Two push plates slide across a watch clasp's cover, and this piece guides and stops them. It also passes the bracelet's pull from the cover to a stud below.

Datum: centre of the plates' mid-plane, x along the clasp, y across, z up. The 316L cover is 18.2 mm wide inside; its top is at z = 1.6, or 1.2 beyond x = 3. Another blade lies below z = -1.45. The plates nest as a pair, 5.6 mm wide and 1.0 mm thick. They slide in from one side once this piece is fixed. Each moves 0.8 mm and has a side notch 5.9 to 8.2 mm out, 1.0 to 2.8 mm off the centre line, on opposite sides.

The stud stands at x = 0.25. Its cone is 3.8 mm across at z = -1.2 and narrows upward; its 2.2 mm head reaches z = 1.35. The pull is 200 N sideways, with 93 N of lift. 60,000 a year.

Guiding on all sides in a space 3 mm high suggests a flat tube. I fold it from 0.6 mm annealed 316L, the cover's own metal, so that the two weld well. It is 2.4 mm high and 7.7 mm wide outside, and 18.2 mm long, so both ends meet the cover's walls for welding.

The inside height is 1.2 mm, which leaves the plates 0.1 mm above and below. The folds have an inside radius of 0.6 mm, one thickness, and can be made cold over a mandrel. The seam lies in the roof, away from the loaded floor.

The floor has a 4.1 mm hole, 0.15 mm clear of the cone all round, whose rim takes the pull. A 3.5 × 2.6 mm window in the roof lets the stud's head through.

Fixed stops would block the plates on their way in. So two tabs, 1.5 mm wide, are lanced in the floor and pushed up at 45° afterwards. In the 2.3 mm notches they allow 0.8 mm of travel.

CAD program (CadQuery, mm):

```python
"""Housing. Flat tube for the push plates. Its two stop tabs lie flat in the floor until the plates are in."""

import math

import cadquery as cq

PLAY = 0.1
CORNER_R = 0.4
BRACELET_W = 18                                                       # standard 18 mm bracelet end
INSIDE_Y = BRACELET_W / 2 + PLAY
BUTTON = cq.Vector(3.25, 52.9)
PLATE_T = 1.0
HOUSING_T, HOUSING_FLAT, HOUSING_SEAM = 0.6, 5.3, 0.2
HOUSING_GAP = PLATE_T + 2 * PLAY
ROOF_WINDOW, FLOOR_HOLE = (3.5, 2.6), 4.1
TAB_X0, TAB_X1, TAB_Y, TAB_W, TAB_RISE = 1.1, 2.55, 5.9, 1.5, 45      # lanced in the flat, edgewise to the plates' travel
STUD_X = BUTTON.x + 0.25
tabs = True

mid = (HOUSING_GAP + HOUSING_T) / 2
outer_h = HOUSING_GAP + 2 * HOUSING_T

housing = (
    cq.Workplane("XZ")
    .slot2D(HOUSING_FLAT + outer_h, outer_h)
    .slot2D(HOUSING_FLAT + HOUSING_GAP, HOUSING_GAP)
    .extrude(INSIDE_Y, both=True)
)
seam = cq.Workplane(origin=(0, 0, mid)).box(HOUSING_SEAM, 2 * INSIDE_Y, 2 * HOUSING_T)
window = (
    cq.Workplane()
    .box(*ROOF_WINDOW, 2 * mid, centered=(True, True, False))
    .edges("|Z")
    .fillet(CORNER_R)
)
floor_hole = cq.Workplane(origin=(STUD_X - BUTTON.x, 0, 0)).circle(FLOOR_HOLE / 2).extrude(-2 * mid)
housing = housing.cut(seam).cut(window).cut(floor_hole)

if tabs:
    slot = cq.Workplane(origin=(-TAB_X1, -TAB_Y - TAB_W, -mid - HOUSING_T / 2)).box(
        TAB_X1 - TAB_X0, TAB_W, HOUSING_T, centered=False
    )

    # a bend about the root, then a straight end
    rise = math.radians(TAB_RISE)
    s, c = math.sin(rise), math.cos(rise)
    s_half, c_half = math.sin(rise / 2), math.cos(rise / 2)
    r_out, r_in = mid + HOUSING_T / 2, mid - HOUSING_T / 2
    straight = TAB_X1 - TAB_X0 - mid * rise
    tab = (
        cq.Workplane("XZ", origin=(-TAB_X1, -TAB_Y, 0))
        .moveTo(0, -r_out)
        .threePointArc((r_out * s_half, -r_out * c_half), (r_out * s, -r_out * c))
        .line(straight * c, straight * s)
        .line(-HOUSING_T * s, HOUSING_T * c)
        .lineTo(r_in * s, -r_in * c)
        .threePointArc((r_in * s_half, -r_in * c_half), (0, -r_in))
        .close()
        .extrude(TAB_W)
    )

    for turn in (0, 180):
        housing = housing.cut(slot.rotate((0, 0, 0), (0, 0, 1), turn))
        housing = housing.union(tab.rotate((0, 0, 0), (0, 0, 1), turn))

result = housing
```
